The innermost tube of a telescopic robot column is raised by a lead-screw nut, and this plate under the tube's lower end joins the two. Taking the tube's axis as datum, the tube is 129 mm square with 4 mm walls, 11 mm corner chamfers and M6 threads at x, y = ±53.5. The nut's flange lies on the plate at (24, 44), with M5 screws 17 mm to each side along x; a safety nut of 22 mm, with flats 20 mm apart parallel to x, must slide there without turning. An 86 mm square motor at (0, -14), a 24 mm nut at (-24, 44) and a thin lead at (-50, -10) pass through. Only 8 mm are free below, the load is 1,500 N with peaks of 2,750, and 100 are needed a year.

Most of the area is taken by things that pass through, so the plate is a frame with one solid corner for the nut. I cut it by laser from 10 mm S235 and zinc-plate it.

The nut's screws stand 16.5 mm from the tube's wall. At the peak, 2,750 N x 16.5 mm on about 60 mm of width gives 45 MPa. Each M5 screw carries 1,375 N, about 97 MPa, in a thread tapped through the plate.

A hole of 22.4 mm with flats 20.4 mm apart keys the safety nut and leaves it free to slide. The motor has 1 mm on each side in an 88 mm opening, which runs out through one edge over 70 mm. The slot for the other nut is 26 mm wide, and a notch passes the lead.

Four countersunk M6 holes at the corners keep the heads out of the 8 mm below.

The model, in build123d:

```python
"""Nut plate."""

from collections import namedtuple
from build123d import *

Section = namedtuple("Section", "width corner inner_corner port bottom top")
INNER = Section(129, 11, 24, 53.5, 253, 922)
NUT_PLATE = 10
NUT_D = 24
NUT_SCREWS = 34
MOTOR_AT = (0, -14)
FIXED_SCREW_AT = (-24, 44)
TURNING_SCREW_AT = (24, 44)
HOME_SWITCH_AT = (-54, -10)
MOTOR_WIDTH = 86
NUT_FLATS = 20
PITCH = {2.5: 0.45, 3: 0.5, 4: 0.7, 5: 0.8, 6: 1, 8: 1.25, 10: 1.5, 12: 1.75, 16: 2}
CLEARANCE = {2.5: 2.9, 3: 3.4, 4: 4.5, 5: 5.5, 6: 6.6, 8: 9, 10: 11, 12: 13.5}
SINK = 2.24  # ISO 10642: head across, over the thread's diameter
DRILL_POINT = 0.3
FLIP = Rot(180, 0, 0)
Holes = namedtuple("Holes", "places d depth through tap tap_depth sink counter ream", defaults=(False, 0, 0, 0, None, False))


def tapped(places, size, depth, through=False, pitch=None):
    """Tapped holes; each place's z points out of the metal."""
    pitch = pitch or PITCH[size]
    return Holes(list(places), round(size - pitch + 0.001, 1), depth if through else round(depth + 3 * pitch, 1), through, size, depth)


def clearance(places, size, depth, sunk=False, counter=None):
    """Through holes for screws, countersunk or with a counterbore (across, deep)."""
    return Holes(list(places), CLEARANCE[size], depth, True, sink=round(SINK * size + 0.1, 1) * sunk, counter=counter)


def drill(*holes):
    """Cuts sets of holes in the piece being built."""
    for h in holes:
        r, clear = (h.tap if h.tap and h.through else h.d) / 2, 0.3
        wall = [(r, clear)]
        if h.sink:
            wall = [(h.sink / 2 + clear, clear), (r, r - h.sink / 2)]
        elif h.counter:
            wall = [(h.counter[0] / 2, clear), (h.counter[0] / 2, -h.counter[1]), (r, -h.counter[1])]
        elif h.tap and not h.through:
            wall = [(h.tap / 2, clear), (h.tap / 2, -h.tap_depth), (r, -h.tap_depth)]
        end = [(r, -h.depth), (0, -h.depth - (0 if h.through else DRILL_POINT * h.d))]
        cutter = Solid.revolve(Face(Wire.make_polygon([(x, 0, z) for x, z in [(0, clear), *wall, *end]])), 360, Axis.Z)
        add([cutter.moved(place) for place in h.places], mode=Mode.SUBTRACT)


def finished(builder, *holes):
    """The piece with its holes drilled; they stay listed with it for the shop."""
    drill(*holes)
    piece = builder.part
    piece.holes = holes
    return piece


def chamfered(corners):
    """An outline's points from corners (x, y) or (x, y, chamfer)."""
    points = []
    for before, corner, after in zip(corners[-1:] + corners[:-1], corners, corners[1:] + corners[:1]):
        here = Vector(*corner[:2])
        ways = [(Vector(*other[:2]) - here).normalized() * corner[2] for other in (before, after)] if len(corner) > 2 else [Vector()]
        points += [((here + way).X, (here + way).Y) for way in ways]
    return points


def outline(corners, plane=Plane.XY):
    with BuildSketch(plane) as sketch:
        with BuildLine():
            Polyline(*chamfered(list(corners)), close=True)
        make_face()
    return sketch.sketch


def square(width, corner):
    """Corners of a square with chamfers."""
    return [(x * width / 2, y * width / 2, corner) for x, y in ((1, 1), (-1, 1), (-1, -1), (1, -1))]


def spots(points, z=0, down=False):
    return [Pos(x, y, z) * (FLIP if down else Pos()) for x, y in points]


def grid(dx, dy, at=(0, 0)):
    return [(at[0] + x * dx / 2, at[1] + y * dy / 2) for x in (-1, 1) for y in (-1, 1)]


def within(frame, places):
    return [frame * place for place in places]


def ports(c, z, down=False):
    return spots(grid(2 * c.port, 2 * c.port), z, down)


def nut_screws(z):
    return spots([(-NUT_SCREWS / 2, 0), (NUT_SCREWS / 2, 0)], z)


def make_nut_plate():
    """It closes the inner section about the motor, hangs from the upper stage's nut, and keys its safety nut."""
    with BuildPart() as plate:
        with BuildSketch():
            add(outline(square(INNER.width, INNER.corner)))
            with Locations(MOTOR_AT):
                add(outline(square(MOTOR_WIDTH + 2, 6)), mode=Mode.SUBTRACT)
                Rectangle(MOTOR_WIDTH - 16, MOTOR_WIDTH, align=(Align.CENTER, Align.MAX), mode=Mode.SUBTRACT)
            with Locations((HOME_SWITCH_AT[0] + 8, HOME_SWITCH_AT[1])):  # for the switch's lead
                RectangleRounded(20, 12, 4, mode=Mode.SUBTRACT)
            with Locations((FIXED_SCREW_AT[0], FIXED_SCREW_AT[1] - 10)):
                SlotCenterToCenter(20, NUT_D + 2, rotation=90, mode=Mode.SUBTRACT)
            with BuildSketch(mode=Mode.SUBTRACT), Locations(TURNING_SCREW_AT):
                Circle(11.2)
                Rectangle(24, NUT_FLATS + 0.4, mode=Mode.INTERSECT)
        extrude(amount=NUT_PLATE)
        return finished(plate, clearance(ports(INNER, 0, True), 6, NUT_PLATE, sunk=True), tapped(within(Pos(*TURNING_SCREW_AT), nut_screws(NUT_PLATE)), 5, NUT_PLATE, through=True))


result = make_nut_plate()
```
